This part stops a robot joint when the power fails. It rides on a motor shaft 24.9 mm across that turns at up to 3,030 rpm, clamped between two friction washers of 25 mm bore and 32 mm outside diameter. They let it slip at 1.8 Nm, so the catch is never rigid.

Heights count from the bearing plate. A hardened 7 mm pin, centred 35.5 mm from the shaft axis, rests with its top at 0.5 mm and rises to 2.5 mm to catch your part. A 2 mm plunger on the pin's centre line always stands in your part's plane, so you must pass it freely. The lower washer's face is at 1.0 mm.

A 101:1 gear follows, and the joint may turn no more than 0.6° before it is caught. There are three in each arm, 12,000 a year.

0.6° at the joint is 60.6° at the shaft, so six arms, 60° apart, are the fewest that will do. More arms would catch sooner but narrow the gaps, which are about 28 mm at the tips and give the 7 mm pin room to rise.

The star is 1.5 mm thick and fills the height from 1.0 to 2.5 mm, so the raised pin meets its full edge and the lowered pin clears it by 0.5 mm. The arms reach a radius of 34.1 mm. That passes the plunger by 0.4 mm and overlaps the pin by 2 mm.

The arms widen toward the hub, where the blow bends them most. The hub stays wider than the friction washers all round, and the 25.2 mm bore turns freely on the shaft. Hard 301 strip takes the blows without heat treatment. At this volume I stamp it flat and tumble off the burrs that would score the linings.

The part in build123d (millimetres):

```python
"""Large brake star. z = 0 is its lower face, 1.0 mm above the bearing plate; z points away from the plate."""

import math
from functools import cache
from build123d import *

UPPER_OFFSET = 138
SLIDE_FACE = 0.8
WEB = 5
PLATE, PLATE_SPIGOT, PLATE_LIP = 8, 2, 1.5  # rear bearing plate
CABLE_NOTCH = 12
SPRING_GAP = 0.7
STAR = 1.5
STAR_LIFT = 1
STAR_ARMS = 6
STAR_HUB = 5
STAR_PLAY = 0.1
STAR_CLEAR = 0.5
LINING = 0.8
PLUNGER_D = 2
BOARD, BOARD_SPACER, READ_HEAD, READ_GAP, TRACK = 1.6, 15, 2, 0.5, 2
HEAD_ACROSS = 5
STEADY_SECTION = 3
GUIDE_WALL = 1
TIE_SPAN, TIE_HOLE, TIE_BEHIND = 7, 3, 8  # a cable tie goes through two holes of the board behind each bus plug
BUS_PLUG, BUS_PITCH, BUS_PEG, BUS_PEG_AT = 7, 2.5, 1.7, -3.24  # Nano-Fit, 6 A a contact: its length outside the socket, and the socket's pegs


class Port:
    """A supply socket that lies on its board, with a row of contacts for each pole: its mouth, the cable tie behind its plug, and the data socket by it."""

    def __init__(self, ways, x, y, heading, data):
        self.ways, self.heading, self.data = ways, heading, data
        self.mouth = Pos(x, y) * Rot(0, 0, heading)
        self.tie = self.mouth * Pos(BUS_PLUG + TIE_BEHIND, 0)
        self.holes = [hole for side in (1, -1) for hole in ((self.mouth * Pos(BUS_PEG_AT, side * (ways - 1) * BUS_PITCH / 2), BUS_PEG),
                                                            (self.tie * Pos(0, side * TIE_SPAN / 2), TIE_HOLE))]


class Size:
    """A joint module. Its axis is z, the output looks to -z and the side port to +x. Sizes across are radii."""

    def __init__(self, **sizes):
        vars(self).update(sizes)
        self.mouth = -self.out + self.band / 2 + SLIDE_FACE
        self.shoulder = self.port - self.band / 2
        self.spline = -self.out + self.flange
        self.gear_seat = self.spline + self.gear_length
        self.outer_ring = self.gear_seat - self.gear_grip
        self.screw_ring = self.gear_seat + 3 * self.gear_screw + 1
        self.stator = self.gear_seat + WEB + 0.5
        self.stack = (self.stator + self.end_turns, self.stator + self.motor_length - self.end_turns)
        self.plate_seat = self.stator + self.motor_length + 0.5 + PLATE_SPIGOT
        self.plate_top = self.plate_seat + PLATE
        self.rear_bearing_top = self.plate_top - PLATE_LIP - SPRING_GAP
        self.star_top = self.plate_top + STAR_LIFT + STAR
        self.shim = self.star_top + LINING + self.disc_fitted
        self.board = self.plate_top + BOARD_SPACER
        self.track = self.board - READ_HEAD - READ_GAP
        self.shaft_end = self.track - TRACK - 0.6
        self.clip = self.shaft_end - 1.7 - self.clip_thickness
        self.clip_groove = (self.clip - 0.1, self.clip + self.clip_thickness)
        self.output_track = self.steady + STEADY_SECTION + 0.5 + HEAD_ACROSS
        self.motor_track = self.output_track + 1 + HEAD_ACROSS
        self.guide = self.steady + STEADY_SECTION + 0.8 + GUIDE_WALL
        self.cap_seat = self.board + BOARD + self.cap_spacer
        self.notch = self.motor + 2.5 + CABLE_NOTCH / 2
        self.rise = math.tan(math.radians(self.slope))


LARGE = Size(
    name="Large", radius=58, port=65.5, out=UPPER_OFFSET - 65.5, band=13, blend=6, rim=37, slope=21,
    post=50.5, posts=(45, 135, 225, 315), cap_spacer=22,
    # cap above its bead: radius, height opposite the port, height at the port, lean of the wall
    dome=((57.6, 28, 64.1, 3), (57.1, 37, 64.7, 5), (56.4, 46, 65.3, 15), (54.8, 54.5, 66.1, 35), (52, 59.5, 66.8, 55), (47.5, 62.3, 67.3, 75), (42, 63.3, 67.3, 90)),
    wall=4, port_bore=39.5, sill=64, neck=44, tip=47.3, lip=4.5,
    teeth=16, teeth_bore=42.5, face=0.8, land=1.1, apex=-1.2, crest=-0.85,
    clamp=56.8, clamp_width=12, clamp_screw=4, clamp_screw_length=20, clamp_circle=51.6, clamp_seat=9,  # 4 Nm
    flange=10, spline_outer=42.5, pitch=32, spline_width=10, gear=55, gear_length=34, gear_grip=23.5, roller=4,  # size 25
    gear_screw=4, gear_screw_length=30, gear_screws=12, gear_circle=51, output_screw_length=12, output_screws=16, output_circle=38.5,
    motor=42.5, motor_length=29, end_turns=4, rotor=27, leads=39, lead_hole=8, plate_circle=49,
    bearing="6805", journal=12.5, race=14.4, bearing_outer=18.5, bearing_width=7, shaft_bore=10, cam_seat=14, seal_land=17.5, seal=21,
    groove=11.95, clip_thickness=1.2, catch=35.5, sleeve_circle=22, steady=8.5, steady_name="F6703", waves=5, preload=130,
    lining=16, disc=0.5, disc_free=1.15, disc_fitted=0.75,  # 180 N: the star slips at 1.8 Nm, 182 Nm at the joint
    motor_rating="1.65 Nm rated, 4.5 Nm peak, 0.12 Nm/A, 0.15 ohm", gear_size=25, gear_rating="140 Nm mean, 204 Nm peak, 369 Nm in an emergency stop",
    rated=130, peak=150,  # 1.65 Nm x 101 x 80%; the peak is the controller's limit
    plug="MR30", socket=(42, 135), amps=13.4, fuses={}, bus_amps=12,  # of the motor, and of the rail
    ports={"J1": Port(4, 28, -25, 51, (21.5, -16)), "J2": Port(4, -24, -27, 110, (-35.5, -28.5))})  # to the side port and to the shaft


def polar(radius, angle):
    return radius * math.cos(math.radians(angle)), radius * math.sin(math.radians(angle))


def contour(corners):
    """A closed outline as (point, radius of the arc that leads to it). A corner may end in "C" or "R" and a size."""
    steps = []
    for k, corner in enumerate(corners):
        here = Vector(corner[:2])
        if len(corner) == 2:
            steps.append((here, 0))
            continue
        back, on = ((Vector(c[:2]) - here).normalized() for c in (corners[k - 1], corners[(k + 1) % len(corners)]))
        rounded, size = corner[2] == "R", corner[3]
        leg = size / math.tan(math.radians(back.get_angle(on)) / 2) if rounded else size
        steps += [(here + back * leg, 0), (here + on * leg, math.copysign(size, back.cross(on).Z) * rounded)]
    return steps


def sketch(corners, plane=Plane.XZ):
    steps = contour(corners)
    with BuildSketch(plane) as section:
        with BuildLine():
            for (start, _), (end, radius) in zip(steps[-1:] + steps, steps):
                if radius:
                    RadiusArc(start, end, radius)
                else:
                    Line(start, end)
        make_face()
    return section.sketch


def star_outline(j):
    """The arms pass the plunger, and strike the catch when it is up."""
    tip, half = j.catch - PLUNGER_D / 2 - STAR_CLEAR, j.catch / 10
    arm = [(Vector(tip, -half), 1), (Vector(tip, half), 1), (Vector(polar(j.journal + STAR_HUB, 180 / STAR_ARMS)), 3)]
    return [(*tuple(p.rotate(Axis.Z, 360 / STAR_ARMS * k))[:2], "R", r) for k in range(STAR_ARMS) for p, r in arm]


@cache
def make_brake_star(j):
    with BuildPart() as star:
        extrude(sketch(star_outline(j), Plane.XY), STAR, dir=(0, 0, 1))
        Hole(j.journal + STAR_PLAY)
    return star.part


result = make_brake_star(LARGE)
```
